Two of these blades make one anticlockwise rotor of a 250 g folding drone, which needs 0.61 N of lift per rotor in hover at 10,000 rpm and 1.2 N at up to 15,000. Each swings freely on a screw 5.1 mm from the rotor's axis, with a shoulder 3 mm across and 3.1 long and a head 4.2 across and 1.3 high, standing on the flat top of the motor; the next rotor's axis is 129 mm away, and when the arms fold a fixed pin passes 5.1 mm above the motor's top, right over the blade's root. Knocks against grass and twigs are normal, and 240,000 blades a year are needed.

Spin pulls hardest on this blade. It weighs about 0.94 g, centred 28 mm from the axis, so at 15,000 rpm the pull is 65 N. Glass-filled nylon carries it, and bends before it breaks on a twig. Moulding gives every blade the same shape and weight.

It reaches 55.4 mm from the pivot, which makes a rotor of 121 mm and leaves 8 mm to the next one. The chord is widest, 15 mm, at 22 mm out. The blade's angle falls from 17 degrees near the root to 7 at 44 mm, since the outer part moves faster.

The section thins from 1.7 mm at the root to 0.9 at the tip, and stays 0.7 thick until 0.5 mm before the trailing edge, so that the melt fills it.

The hub is 4.5 mm high and sinks the screw's head, to pass under the pin. Its seat is 2.9 mm thick, so the shoulder leaves 0.2 mm of play. The pull presses it with 7.5 MPa.

CAD program (FreeCAD, mm):

```python
"""Blade B: x runs outward from its pivot, 5.1 mm from the rotor's axis, and z up from the hub's underside."""

import math
import FreeCAD as App
import Part
from FreeCAD import Vector

CORE_DRAFT = 0.6
BLADE_ROWS = [(1.6, -2.2, 3.3, 2.0, 2.2, 1.7), (4, -3.9, 3.8, 3.5, 1.7, 1.5), (7.5, -5.3, 4.3, 5.1, 1.1, 1.4), (13, -6.1, 4.5, 7.1, 0.6, 1.3),
              (22, -6.2, 4.2, 8.8, 0.5, 1.2), (33, -5.4, 3.3, 8.6, 0.6, 1.1), (44, -4.2, 2.3, 6.9, 0.9, 1.0), (51, -3.3, 1.8, 4.7, 1.2, 0.9),
              (54.3, -2.9, 1.6, 3.2, 1.3, 0.9), (55.4, -2.0, 1.5, 2.0, 1.4, 0.9)]
BLADE_CAMBER = 0.04  # share of the chord
BLADE_WALL, BLADE_TAIL = 0.7, 0.5  # the section stays so thick, for the melt to fill it, until so far before the trailing edge
AEROFOIL = ((0.04, 0.56, 0.22), (0.14, 0.87, 0.66), (0.35, 1, 1), (0.7, 0.85, 0.7))  # shares of chord, thickness and camber
HUB_D, HUB_H, HUB_BORE, HUB_WELL, HUB_SEAT, HUB_EDGE = 6.2, 4.5, 3.2, 4.6, 2.9, 0.25


def slope(angle):
    return math.tan(math.radians(angle))


def blade_line(row, side):
    """Points from the nose to the trailing edge: the upper face (side 1) or the lower (-1)."""
    x, y0, z0, y1, z1, thick = row
    tail = BLADE_TAIL / (y1 - y0)
    stations = [(0, 0, 0), *AEROFOIL, (1 - tail, BLADE_WALL / thick, 2.6 * tail), (1, 0, 0)]
    return [Vector(x, y0 + (y1 - y0) * t, z0 + (z1 - z0) * t + camber * BLADE_CAMBER * (y1 - y0) + side * thick * share / 2)
            for t, share, camber in stations]


def spline(points, parameters):
    curve = Part.BSplineCurve()
    curve.interpolate(Points=points, Parameters=parameters)
    return curve.toShape()


def blade_section(row):
    """One curve round the nose, closed by the tapering tail."""
    (*upper, edge), (*lower, _) = blade_line(row, 1), blade_line(row, -1)
    run = [math.sqrt(t) for t, _, _ in AEROFOIL] + [0.97]
    skin = spline(upper[::-1] + lower[1:], [*(1 - u for u in run[::-1]), 1.0, *(1 + u for u in run)])
    return Part.Wire([skin, spline([lower[-1], edge, upper[-1]], [0.0, 1.0, 2.0])])


def make_blade_a():
    """Turns clockwise, seen from above."""
    blade = Part.makeLoft([blade_section(row) for row in BLADE_ROWS], True, False, False, 8)

    # The hub is widest at the seat and tapers both ways
    rise = HUB_H - HUB_SEAT
    widest = HUB_D / 2 + rise * slope(CORE_DRAFT)
    upper = Part.makeCone(widest, HUB_D / 2, rise, Vector(0, 0, HUB_SEAT))
    rim = [e for e in upper.Edges if abs(e.CenterOfMass.z - HUB_H) < 1e-4]
    upper = upper.makeFillet(HUB_EDGE, rim)
    lower = Part.makeCone(widest - HUB_SEAT * slope(CORE_DRAFT), widest, HUB_SEAT)
    blade = blade.fuse(upper).fuse(lower)

    well = Part.makeCone(HUB_WELL / 2, HUB_WELL / 2 + rise * slope(CORE_DRAFT), rise, Vector(0, 0, HUB_SEAT))
    bore = Part.makeCylinder(HUB_BORE / 2, HUB_SEAT)
    return blade.cut(well).cut(bore)


piece = make_blade_a()

result = piece.mirror(Vector(0, 0, 0), Vector(0, 1, 0))
Part.show(result)
```
